A farm drone's electronics need a removable weather cover. Take the top face of the frame plate as zero height and the hull's middle as origin, with the nose toward -y. The cover closes on a foam gasket 3 mm thick and 5 mm wide, lying at zero height. The gasket's outline runs through (122, 17), (157, 99), (103, 151) and (58, 175), mirrored to all four quarters, with corners rounded to 23 mm. M3 threaded pillars stand under the 2 mm plate at (±40, ±138). The electronics reach 24 mm up, and a strap crosses the hull along y = 0 at 36 mm. A smoked window, 70 x 56 x 1.5 mm with 8 mm corners, belongs over the status lamps at y = -76. The cover carries no load but meets rain, spray and hosing. Fifty are made a year.

Nothing rests on this cover, so weight and sealing decide it. I print it in PA12 powder, because fifty a year would not repay an injection mould and printing gives wells and window seat in one piece.

The skin is 1.4 mm. It rises to 31 mm at the crown, which clears the electronics and stays 5 mm under the strap. At the rim it thickens to a lip 7 mm wide and 4 mm high, so the whole width of the gasket is pressed.

Eight screw wells go down to the plate, four over the pillars and four at (±118, ±65). Their feet stand 2 mm below the rim and land on metal, so tightening leaves the 3 mm foam at 2 mm beside them and cannot crush it. With the wells over the pillars alone, the cover does not seal against hosing: the rim runs 490 mm along each side without a screw. Even soft foam, at 20 kPa, then lifts each side with 0.02 x 5 x 490 = 49 N, and far less bends so thin a skin by 1 mm, so most of the squeeze is lost. With all eight, the longest run is 176 mm, round each corner. The lip and the lowest 20 mm of skin have a second moment of area of about 2500 mm4 there. At 1700 MPa, and held only at its ends, that run lifts by 5 x 0.1 x 176^4 / (384 x 1700 x 2500) = 0.3 mm under the foam's 0.1 N/mm, so 0.7 mm of the squeeze stays. The wells stand 22 to 37 mm in from the rim's edge, where bare skin would give, so a 2 mm rib ties each one to the lip. I ask the plate's designer for four M3 clinch nuts at (±118, ±65), pressed in from below. The screw heads sit on 2 mm floors inside 7.5 mm wells, each on a nylon sealing washer, because water stands in the wells and would run down the screw holes.

The window drops into a seat 0.2 mm larger all round and 1.5 mm deep, flush with its frame, and is glued to a 5 mm ledge.

The part in CadQuery (millimetres):

```python
"""Canopy. The top face of the frame plate, zero height in the brief, is at z = 821 here."""

import math
import cadquery as cq

ARM_Z = 794
CLEAR = {3: 3.4, 4: 4.5, 5: 5.5}
PLATE_T, WELL_H = 2, 50
ROOF_Z = ARM_Z + WELL_H / 2
SEAM_Z = ROOF_Z + PLATE_T
PILLAR = (40, 138)
SIDE_WELL = (118, 65)  # over clinch nuts in the plate; they hold the rim down along the sides
HULL_QUARTER = ((122, 18), (157, 103), (103, 157), (58, 182))
HULL_CORNER_R = 24
HULL_SKIN = 1.4  # thin, because the cover carries no load
CROWN_Z = 852
GASKET_T = 3
GASKET_SQUEEZE = 1
RIM_W = 5
CANOPY_Z = SEAM_Z + GASKET_T - GASKET_SQUEEZE
CANOPY_ROWS = ((CANOPY_Z, 1, 0.96), (833, 0.96, 0.9), (843, 0.86, 0.78), (849, 0.7, 0.61), (CROWN_Z, 0.5, 0.4))
HATCH, HATCH_Y, HATCH_TOP, HATCH_LEDGE = (70, 56, 1.5), -76, CROWN_Z + 0.5, 5
SLIP = 0.2


def corners(x, y):
    return [(x, y), (-x, y), (-x, -y), (x, -y)]


def both_ways(quarter):
    """The whole outline from its first quarter."""
    half = [*quarter, *[(-x, y) for x, y in reversed(quarter)]]
    return half + [(-x, -y) for x, y in half]


def posts(d, points, z0, z1):
    return cq.Workplane("XY", origin=(0, 0, z0)).pushPoints(points).circle(d / 2).extrude(z1 - z0)


def block(xs, ys, zs):
    return (
        cq.Workplane("XY")
        .box(abs(xs[1] - xs[0]), abs(ys[1] - ys[0]), abs(zs[1] - zs[0]))
        .translate((sum(xs) / 2, sum(ys) / 2, sum(zs) / 2))
    )


def hull_section(z, across, along, inset=0):
    points = both_ways([(x * across, y * along) for x, y in HULL_QUARTER])
    plan = cq.Wire.makePolygon([cq.Vector(x, y, z) for x, y in points], close=True)
    if inset:
        plan = plan.offset2D(-inset, "intersection")[0]
    return plan.fillet2D(HULL_CORNER_R * along - inset, plan.Vertices())


def hull_room(rows, pillar_z):
    """The room inside a shell whose rows run from its closed end to its rim, less the rim's lip, the screw wells and their ribs."""
    way = 1 if rows[-1][0] > rows[0][0] else -1
    inner = []
    for k, (z, across, along) in enumerate(rows):
        before, after = rows[max(k - 1, 0)], rows[min(k + 1, len(rows) - 1)]
        slope = math.atan2(abs(after[0] - before[0]), HULL_QUARTER[1][0] * (after[1] - before[1]))
        inner.append(hull_section(z + way * HULL_SKIN * (math.cos(slope) if k else 1) * (k < len(rows) - 1), across, along, HULL_SKIN * math.sin(slope) + 0.3))
    rim_z, across, along = rows[-1]
    mouth = cq.Workplane(obj=hull_section(rim_z - 5, across, along, RIM_W + 2)).toPending().extrude(10)
    room = (
        cq.Workplane(obj=cq.Solid.makeLoft(inner))
        .cut(block((-200, 200), (-200, 200), (rim_z - way * 4, rim_z + way)))
        .union(mouth)
        .cut(posts(12, WELLS, *pillar_z))
    )
    for x, y in corners(*PILLAR):  # ribs from the wells to the rim's lip
        room = room.cut(block((x - 1, x + 1), (y, 1.25 * y), pillar_z))
    for x, y in corners(*SIDE_WELL):
        room = room.cut(block((x, 1.25 * x), (y - 1, y + 1), pillar_z))
    return room


def hatch_block(more, depth):
    return (
        cq.Workplane("XY", origin=(0, HATCH_Y, HATCH_TOP))
        .rect(HATCH[0] + 2 * more, HATCH[1] + 2 * more)
        .extrude(-depth)
        .edges("|Z")
        .fillet(8 + more)
    )


WELLS = corners(*PILLAR) + corners(*SIDE_WELL)
room, sections = hull_room(CANOPY_ROWS[::-1], (SEAM_Z, CROWN_Z)), [hull_section(*row) for row in CANOPY_ROWS]
canopy = (
    cq.Workplane(obj=cq.Solid.makeLoft(sections))
    .cut(room)
    .union(posts(10, WELLS, SEAM_Z, CANOPY_Z + 1))
    .cut(posts(7.5, WELLS, SEAM_Z + 2, CROWN_Z))
    .cut(posts(CLEAR[3], WELLS, SEAM_Z, CROWN_Z))
    # the hatch's frame, seat and opening
    .union(hatch_block(2, 4))
    .cut(hatch_block(SLIP, HATCH[2]))
    .cut(hatch_block(-HATCH_LEDGE, 8))
)

result = canopy
```
